The front axle of a light delivery vehicle tilts about a lengthwise pin fixed to its beam. Take the beam's middle plane as zero. The beam is a tube 30 mm deep and 50 mm high with 3 mm walls, and its centre lies 3.9 mm above the pin's axis. Behind it, a steering platform rests on the pin, with its underside 20 mm above the axis. The pin turns in two 35 mm bushes, whose outer faces lie at 124 and 204 mm. A 6 mm washer and an M16 lock nut, 19.6 mm high, keep it in. A kerb blow bends the pin with 560 N m. Fifty a year.

Bending sets the journal: 560 N m on 35 mm diameter gives 133 MPa, which S355 carries and which still welds well to the beam. The pin is turned from bar.

A 32 mm spigot passes through the beam and stands 3 mm out in front for its weld. A 40 mm spigot would cut into the beam's lower wall; this one leaves 5 mm below it. Even alone, the spigot would see only 174 MPa. Behind the beam the pin grows to 40 mm, so that its shoulder butts on the tube and its top meets the platform.

The journal is 34.95 mm in diameter and 80.2 mm long, against 80 mm over the bushes. The nut therefore clamps the washer to the pin's shoulder and leaves 0.2 mm of end play. The M16 end is 29 mm long, enough for washer and nut.

The part in CadQuery (millimetres):

```python
"""Front roll pin. It lies along z, which points aft from the beam's middle plane."""

import cadquery as cq

LEAD_IN = 0.5
PIVOT_REACH = 182
BLOCK_FROM = -56
BLOCK_TO = 20
ROLL_BUSH = (35, 39, 26, 47, 2)
ROLL_PIN_D, ROLL_SPIGOT = 40, 32  # a kerb's blow of 2 kN on one wheel gives 133 MPa in the journal
ROLL_SHOULDER, ROLL_JOURNAL_END = PIVOT_REACH + BLOCK_FROM - ROLL_BUSH[4] - 0.1, PIVOT_REACH + BLOCK_TO + ROLL_BUSH[4] + 0.1
BEAM_DEPTH = 30

# spigot
pin = (
    cq.Workplane("XY", origin=(0, 0, -BEAM_DEPTH / 2 - 3))
    .circle(ROLL_SPIGOT / 2)
    .extrude(BEAM_DEPTH + 3)
    .faces("<Z")
    .edges()
    .chamfer(LEAD_IN)
)

# shoulder, with a lead-in at both ends
pin = (
    pin.faces(">Z")
    .workplane()
    .circle(ROLL_PIN_D / 2)
    .extrude(ROLL_SHOULDER - BEAM_DEPTH / 2)
    .edges(cq.selectors.RadiusNthSelector(-1))
    .chamfer(LEAD_IN)
)

# journal
pin = (
    pin.faces(">Z")
    .workplane()
    .circle((ROLL_BUSH[0] - 0.05) / 2)
    .extrude(ROLL_JOURNAL_END - ROLL_SHOULDER)
    .faces(">Z")
    .edges()
    .chamfer(LEAD_IN)
)

# end
pin = (
    pin.faces(">Z")
    .workplane()
    .circle(16 / 2)
    .extrude(29)
    .faces(">Z")
    .edges()
    .chamfer(LEAD_IN)
)

result = pin
```
